This part forms the underside of a cooled centrifuge's lid. It covers insulation and gives the chamber's rubber seal a face to close on. Measure from the chamber's axis (x, y) and from the underside of the lid's steel plate (z = 0, up).

Requirements:
- Sealing face at z -12.5, flat and unbroken from 280 to 290 mm diameter. The seal's lip pushes evenly upward there.
- Fits between the plate's bent edges: x ±168, y -179 to 152, with 2 mm inside bends.
- Held by four 4.2 mm tapping screws driven from below at (±135, -145) and (±135, 125). Their heads, 8 mm wide and 3.5 mm high, must not stand proud.
- Takes 10 mm of foam inside.
- A clear cup, its foot 35 to 40.4 mm in diameter, is glued on top round the axis; the user looks through it.
- Cold, damp air; wiped with 70% ethanol. 2,000 a year.

The brief describes a shallow tray with a flat floor, four sunk screws and a window. Moulded in PC-ABS V0, it comes out in one piece with a smooth face for the seal.

The floor is 2.5 mm thick. With the face at -12.5 mm, exactly 10 mm is left for the foam. The tray is 332 mm wide and 326 mm long, which keeps its rim on the flat of the plate, inside the bends. Its sides lean 2° for release, and the lower edge is rounded by 3.75 mm outside and 1.25 mm inside, so the wall stays even round the corner.

Each screw sits in a well 10 mm deep, open from below. The well's 2.5 mm end bears on the steel plate, so the screw clamps plastic against metal and doesn't bend the floor. The wells lie well outside the sealing ring. A 34 mm hole serves the window and leaves a ledge under the cup's foot.

The part in CadQuery (millimetres):

```python
"""Lid liner, drawn in the centrifuge's own coordinates.

The brief's datum, the chamber's axis at the plate's underside, lies here at x 0, y -60, z 243.5; z is up in both.
"""

import cadquery as cq

SIDES = (-1, 1)
SHEET = 2
DECK = 225
SIGHT_D = 38
LINER, PLATE, PLATE_HALF, PLATE_REAR = DECK + 6, DECK + 18.5, 170, 94  # undersides of liner and plate
LINER_T = 2.5
LID_SCREWS = [(s * 135, y) for s in SIDES for y in (-205, 65)]
LOCK_Y = -240
AXIS_Y = -60


def liner_body(inset):
    front, rear = LOCK_Y + 2 * SHEET + inset, PLATE_REAR - 2 * SHEET - inset
    outline = (
        cq.Sketch()
        .rect(2 * (PLATE_HALF - 2 * SHEET - inset), rear - front)
        .vertices()
        .fillet(8 - inset)
    )
    return (
        cq.Workplane("XY", origin=(0, (front + rear) / 2, PLATE))
        .placeSketch(outline)
        .extrude(LINER + inset - PLATE, taper=2)
        .faces("<Z")
        .edges()
        .fillet(1.5 * LINER_T - inset)
    )


def screw_cones(r1, r2, height):
    cone = cq.Solid.makeCone(r1, r2, height)
    return (
        cq.Workplane("XY", origin=(0, 0, LINER))
        .pushPoints(LID_SCREWS)
        .eachpoint(lambda loc: cone.moved(loc), True)
    )


screw_holes = (
    cq.Workplane("XY", origin=(0, 0, LINER))
    .pushPoints(LID_SCREWS)
    .circle(2.4)
    .extrude(PLATE - LINER)
)
sight_hole = (
    cq.Workplane("XY", origin=(0, AXIS_Y, LINER))
    .circle(SIGHT_D / 2 - 2)
    .extrude(LINER_T)
)

result = (
    liner_body(0)
    .cut(liner_body(LINER_T))
    .union(screw_cones(7.8, 7.3, PLATE - LINER))
    # feet of the screw bosses, on the liner's floor
    .edges("%CIRCLE")
    .filter(lambda e: abs(e.Center().z - LINER - LINER_T) < 0.01 and e.radius() > 7)
    .fillet(LINER_T / 2)
    .cut(screw_cones(5.3, 4.9, PLATE - LINER - LINER_T))
    .cut(screw_holes)
    .cut(sight_hole)
)
```
